A quarter-turn valve needs its handle: along the pipe when open, across it when shut, clockwise from above. Datum: stem axis, with z = 0 on the washer under the handle and the pipe along x.

The stem is 9.95 mm with two flats 6 mm apart, parallel to the pipe when open. A washer and nut clamp the handle; the nut is 14.1 mm across flats and its top may reach z = 10.4. A fixed post on the −x side, 5 mm wide and centred on the pipe, stands 8.5 to 12.8 mm from the axis and rises to z = 3. It must stop the handle both ways.

The tube's socket below has its top at z = −13, and fingers must fit over it. A grip adds 1 mm all round. With it, stay within 105 mm of the axis and below z = 21. Turning takes about 3.5 N·m; misuse reaches 15 N·m. Damp plant rooms. 100,000 a year.

One strip can be handle and stop together. I stamp it from 3 mm S235 steel in a progressive die and chrome it against the damp.

The blade is 16 mm wide and reaches 93 mm, or 94 mm with the grip, so 3.5 N·m takes 37 N at the end. A crank of 47° lifts it by 11.7 mm. That leaves 24.7 mm between steel and socket for fingers, and the bends, 3 and 6 mm inside, are easy on the strip.

The hole is 10.1 mm with flats 6.15 mm apart, an easy fit on the stem. Two lugs reach 13.5 mm out, past the post. One lies along one side of the post when open; the other, a quarter turn round, meets the other side when shut. Their stop edges sit 2.5 mm off centre to match the 5 mm post.

At 15 N·m a lug presses with about 1.4 kN. Lugs and eye then work close to yield, so this needs a test.

CAD program (FreeCAD, mm):

```python
"""Lever."""

import FreeCAD as App
import Part
from FreeCAD import Vector
from math import radians, sqrt, tan

POST_W = 5
STEM_BORE = 10
FLATS_AF = 6
LEVER_T, LEVER_W, LEVER_REACH, EYE_R = 3, 16, 93, 7.5
CRANK_X, CRANK_ANGLE, CRANK_RISE = 13.1, 47, 11.7  # of the strip's middle plane
CRANK_RADII = (3, 6)  # inside the lower and the upper bend
LUG_REACH, LUG_W, LUG_ROOT, LUG_R, LUG_NOOK_R, TIP_R = 13.5, 3.6, 8.5, 1.5, 0.6, 7.5
EYE_D, EYE_AF = STEM_BORE + 0.1, FLATS_AF + 0.15
CRANK_TOP_X = CRANK_X + CRANK_RISE / tan(radians(CRANK_ANGLE))


def fillet_at(shape, point, radius):
    """Round the edge whose middle is nearest to the point."""
    edge = min(shape.Edges, key=lambda e: e.CenterOfMass.distanceToPoint(point))
    return shape.makeFillet(radius, [edge])


def lever_strip(start, end):
    """The cranked strip, from x = start to x = end; the eye's underside is z = 0."""
    miter = LEVER_T / 2 * tan(radians(CRANK_ANGLE / 2))
    top = CRANK_RISE + LEVER_T
    low_r, high_r = CRANK_RADII
    bends = [(CRANK_X + miter, 0, low_r + LEVER_T), (CRANK_TOP_X + miter, CRANK_RISE, high_r),
             (CRANK_TOP_X - miter, top, high_r + LEVER_T), (CRANK_X - miter, LEVER_T, low_r)]
    points = [(start, 0), bends[0][:2], bends[1][:2], (end, CRANK_RISE),
              (end, top), bends[2][:2], bends[3][:2], (start, LEVER_T)]
    half_width = 1.5 * LUG_REACH
    profile = Part.makePolygon([Vector(x, -half_width, z) for x, z in points + points[:1]])
    strip = Part.Face(profile).extrude(Vector(0, 2 * half_width, 0))
    for x, z, radius in bends:
        strip = fillet_at(strip, Vector(x, 0, z), radius)
    return strip


def lever_outline(reach):
    """The lever from above as (x, y, corner radius): the lug that stops it open, the eye, the lug that stops it shut, the blade."""
    r, edge, side = EYE_R, LEVER_W / 2, POST_W / 2
    return [(-LUG_REACH, side, LUG_R), (-r, side, LUG_NOOK_R), (-r, -r, r), (side, -r, LUG_NOOK_R), (side, -LUG_REACH, LUG_R), (side + LUG_W, -LUG_REACH, LUG_R),
            (LUG_ROOT, -edge, LUG_R), (reach, -edge, TIP_R), (reach, edge, TIP_R), (-r, edge, r), (-LUG_REACH, side + LUG_W, LUG_R)]


corners = lever_outline(LEVER_REACH)
height = CRANK_RISE + LEVER_T
outline = Part.makePolygon([Vector(x, y, 0) for x, y, radius in corners + corners[:1]])
blank = Part.Face(outline).extrude(Vector(0, 0, height))
for x, y, radius in corners:
    blank = fillet_at(blank, Vector(x, y, height / 2), radius)

# double-D hole
eye_r, flat_y = EYE_D / 2, EYE_AF / 2
flat_x = sqrt(eye_r**2 - flat_y**2)
a, b = Vector(-flat_x, -flat_y, 0), Vector(flat_x, -flat_y, 0)
c, d = Vector(flat_x, flat_y, 0), Vector(-flat_x, flat_y, 0)
eye_wire = Part.Wire([
    Part.LineSegment(a, b).toShape(),
    Part.Arc(b, Vector(eye_r, 0, 0), c).toShape(),
    Part.LineSegment(c, d).toShape(),
    Part.Arc(d, Vector(-eye_r, 0, 0), a).toShape(),
])
eye = Part.Face(eye_wire).extrude(Vector(0, 0, LEVER_T))

result = lever_strip(-LUG_REACH, LEVER_REACH).common(blank).cut(eye).removeSplitter()
Part.show(result)
```
